A mechanic working under a dumper's raised, empty bed needs a strut that can't sink. It turns on a 10 mm shoulder bolt between two lugs 27.6 mm apart. Stowed, it lies level and points forward, resting on an edge 12.5 mm below the bolt's centre. Swung up, it leans back 9 degrees past upright against a frame tube, whose front face is 18 mm behind the bolt. The bed's joist is then let down onto it, sloping at 35 degrees, with its underside 305 mm from the bolt along the strut. A socket 42 mm square inside and 20 mm deep catches the tip. If the lifting cylinder is powered down by mistake, the strut takes 6 kN. It lives outdoors; 300 a year.

Under 6 kN a short strut is governed by its bolt hole, not by buckling. A 25 x 25 x 2 mm tube in S235 carries about 35 MPa along its length. Two 2 mm walls on a 10 mm bolt see 6,000 / 40 = 150 MPa.

The tube is sawn, drilled in a jig and powder coated. The 10.5 mm hole lies 12 mm from the heel, whose corners then sweep a radius of 17.3 mm and just pass the frame tube 18 mm away.

The tip is mitred at 26 degrees, the bed's 35 less the strut's 9, so that it lies flat under the joist. That makes the long side 323 mm. The long side must be down when stowed, so the strut has a right way round at assembly.

CAD program (OpenSCAD, mm):

```openscad
/* Prop. Its tip is cut to lie flat under the bed's joist: the long side is down when it is stowed, and to the front when it stands.
Origin in the middle of its heel, 12 from the bolt's centre; x runs toward the tip, the bolt lies along z, and the long side is at -y. */

$fn = 96;

// Points of the bed and its frame are [x, z].
FRAME_TOP = 445;
RAIL_W = 30;
RAIL_H = 50;
RAIL_WALL = 2.5;
RAIL_UNDER = FRAME_TOP - RAIL_H;
WING_X1 = 960;
HINGE = [1276, 460];
BED_HINGE = [1082, -22];
JOIST_WALL = 2;
OUTER_JOISTS_X = [360, 680, 1000];
POST = 25;
PROP_X = 912;
PROP_HEEL = 12;
PROP_TILT = 35;
BOLT_HOLE = 10.5;
eps = 1;

// Where a point of the bed lies when the bed is tilted about its hinge.
function bed_place(tilt, point) =
    let (p = point - BED_HINGE)
    HINGE + [p[0] * cos(tilt) + p[1] * sin(tilt), p[1] * cos(tilt) - p[0] * sin(tilt)];

PROP_PIVOT = [PROP_X, RAIL_UNDER + POST / 2];
PROP_REST = [WING_X1 - RAIL_W + 2 * RAIL_WALL, FRAME_TOP - 2 * RAIL_WALL] - PROP_PIVOT;
PROP_LEAN = acos((POST / 2 + 2 * RAIL_WALL) / norm(PROP_REST)) - atan2(PROP_REST[1], PROP_REST[0]);
PROP_L = round(norm(bed_place(PROP_TILT, [OUTER_JOISTS_X[1], 0]) - PROP_PIVOT));

slope = tan(round(PROP_TILT - PROP_LEAN));


module rounded_rectangle(w, h, r) {
    offset(r = r) square([w - 2 * r, h - 2 * r], center = true);
}

// Hollow section along x. The mitre is the slope of the cut at its far end, which keeps the -y side long.
module tube(w, h, wall, length, mitre) {
    difference() {
        rotate([90, 0, 90])
            linear_extrude(length + eps)
                difference() {
                    rounded_rectangle(w, h, 2 * wall);
                    rounded_rectangle(w - 2 * wall, h - 2 * wall, wall);
                }
        linear_extrude(h + 2 * eps, center = true)
            polygon([
                [length + mitre * eps, -w / 2 - eps],
                [length + 2 * eps, -w / 2 - eps],
                [length + 2 * eps, w / 2 + eps],
                [length - mitre * (w + eps), w / 2 + eps]
            ]);
    }
}

difference() {
    tube(POST, POST, JOIST_WALL, PROP_HEEL + PROP_L + slope * POST / 2, slope);
    translate([PROP_HEEL, 0, 0])
        cylinder(d = BOLT_HOLE, h = POST + 2 * eps, center = true);
}
```
